A toothed track wheel is made in two halves, so that an endless belt can be laid between its flanges. This is the outer half. Distances are from the joint face, outward.

- The inner half is aluminium, 111.8 mm across its teeth. Its spigot, 57.94 mm across and 1 mm high with a 0.35 mm chamfer at its end, centres this part. Behind the joint its web is 7 mm thick, out to a radius of 38 mm.
- The belt's pitch is 12.7 mm, with 28 teeth round the wheel. Its teeth are 2.3 mm high, 6.1 mm wide at the root and 4.4 at the tip. It covers this half to 14.5 mm and must not run off.
- The teeth of both halves must line up.
- The middle stays open to 58 mm for the hub's screws.
- The floor is at a radius of 63.5 mm, and the duct's wall at 29 mm.
- This half takes 5.4 N m and 72 N.
- 240 a year, as light as is sensible.

Turned from a 6061-T6 slug, the ring is 17 mm long with a 58 mm bore. A flange, 115 mm across and 2.2 mm thick, starts at 14.8 mm and so leaves the belt 0.3 mm.

At the joint the bore has a chamfer of only 0.3 mm. The spigot is 1 mm high and loses 0.35 mm to its own chamfer, so the two meet over 0.35 mm. With 0.6 mm, as at the bore's outer end, they would meet over only 0.05 mm, and the ring would hardly be centred.

The 28 grooves are milled from the joint face, where nothing blocks the cutter. They are 6.5 mm wide at the mouth, which gives the belt's teeth 0.4 mm, and have a round bottom of 2.6 mm radius to suit an end mill.

A pocket, 14.5 mm deep between radii of 38 and 50 mm, takes out weight. It leaves a 2.5 mm outer wall and 2 mm under the grooves.

The solid inner band has four M4 threads at a radius of 33.5 mm, for screws from the inner half. A 3 mm dowel hole on the same radius, in line with a tooth, sets the two halves' teeth together.

CAD program (FreeCAD, mm):

```python
"""Wheel ring."""

import math

import FreeCAD as App
import Part
from FreeCAD import Vector

BELT_PITCH = 12.7
WHEEL_TEETH = 28
BELT_WEB = 1.4
PITCH_R = WHEEL_TEETH * BELT_PITCH / math.tau
WHEEL_R = PITCH_R - BELT_WEB / 2
TOOTH_ANGLE = 360 / WHEEL_TEETH
WHEEL_SEAM = 90.5
WHEEL_OUT = 107.5
FLANGE_D = 115
FLANGE_OUT = 2.2
RECESS_D = 58
RECESS_LEAD = 0.3  # the bore's chamfer at the joint, small so that the inner half's low spigot still centres the ring
GROOVE_W, GROOVE_R, GROOVE_FLANK = 6.5, 2.6, 20  # round-bottomed for an end mill
RIM_BORE = 102
WEB_D = 76
RING_POCKET = 14.5
RING_SCREW_R = 33.5
PITCHES = {4: 0.7}
PRESS = 0.02  # interference of dowels, bushes and seals
POINT = math.tan(math.radians(31))  # height of a drill's point over its radius

LENGTH = WHEEL_OUT - WHEEL_SEAM
EDGE = 0.6  # chamfer of the outer corners


def polar(r, angle):
    return r * math.cos(math.radians(angle)), r * math.sin(math.radians(angle))


def turned(points):
    """The solid of a half section, given as (radius, z)."""
    points = [Vector(r, 0, z) for r, z in points]
    section = Part.Face(Part.makePolygon(points + points[:1]))
    return section.revolve(Vector(0, 0, 0), Vector(0, 0, 1), 360)


def holes(points, d, depth, core, drilled):
    """Like holes, going up from z = 0. The drill has the diameter `core` and goes `drilled` deep at its full diameter."""
    shape = turned([
        (0, 0),
        (d / 2, 0),
        (d / 2, depth),
        (core / 2, depth),
        (core / 2, drilled),
        (0, drilled + POINT * core / 2),
    ])
    return [shape.translated(Vector(x, y, 0)) for x, y in points]


def belt_groove():
    """One groove, on +X."""
    flank = math.radians(GROOVE_FLANK)
    centre = WHEEL_R - (GROOVE_W / 2 - GROOVE_R / math.cos(flank)) / math.tan(flank)
    x, y = centre - GROOVE_R * math.sin(flank), GROOVE_R * math.cos(flank)
    mouth = (WHEEL_R + 1, GROOVE_W / 2 + math.tan(flank))
    bottom = Part.Arc(Vector(x, y, 0), Vector(centre - GROOVE_R, 0, 0), Vector(x, -y, 0)).toShape()
    sides = Part.makePolygon([
        Vector(x, -y, 0),
        Vector(mouth[0], -mouth[1], 0),
        Vector(mouth[0], mouth[1], 0),
        Vector(x, y, 0),
    ])
    face = Part.Face(Part.Wire([bottom] + sides.Edges))
    return face.extrude(Vector(0, 0, LENGTH - FLANGE_OUT))


flange_z = LENGTH - FLANGE_OUT
flange_edge = min(EDGE, 0.35 * (FLANGE_D / 2 - WHEEL_R))
ring = turned([
    (RECESS_D / 2 + RECESS_LEAD, 0),
    (WHEEL_R - EDGE, 0),
    (WHEEL_R, EDGE),
    (WHEEL_R, flange_z),
    (FLANGE_D / 2 - flange_edge, flange_z),
    (FLANGE_D / 2, flange_z + flange_edge),
    (FLANGE_D / 2, LENGTH - EDGE),
    (FLANGE_D / 2 - EDGE, LENGTH),
    (RECESS_D / 2 + EDGE, LENGTH),
    (RECESS_D / 2, LENGTH - EDGE),
    (RECESS_D / 2, RECESS_LEAD),
])

RING_POINTS = [polar(RING_SCREW_R, angle) for angle in range(45, 360, 90)]
RING_TAPS = holes(RING_POINTS, 4, 10.5, 4 - PITCHES[4], 10.5 + 1.7 * PITCHES[4])
RING_DOWEL = holes([(0, RING_SCREW_R)], 3 - PRESS, 5, 2.8, 5 + 0.6)

groove = belt_groove()
grooves = [
    groove.rotated(Vector(0, 0, 0), Vector(0, 0, 1), (i + 0.5) * TOOTH_ANGLE)
    for i in range(WHEEL_TEETH)
]
ring = ring.cut(grooves)

# lightening pocket
pocket = Part.makeCylinder(RIM_BORE / 2 - 1, RING_POCKET).cut(Part.makeCylinder(WEB_D / 2, RING_POCKET))
ring = ring.cut(pocket)

ring = ring.cut(RING_TAPS + RING_DOWEL)

result = ring.removeSplitter()
Part.show(result)
```
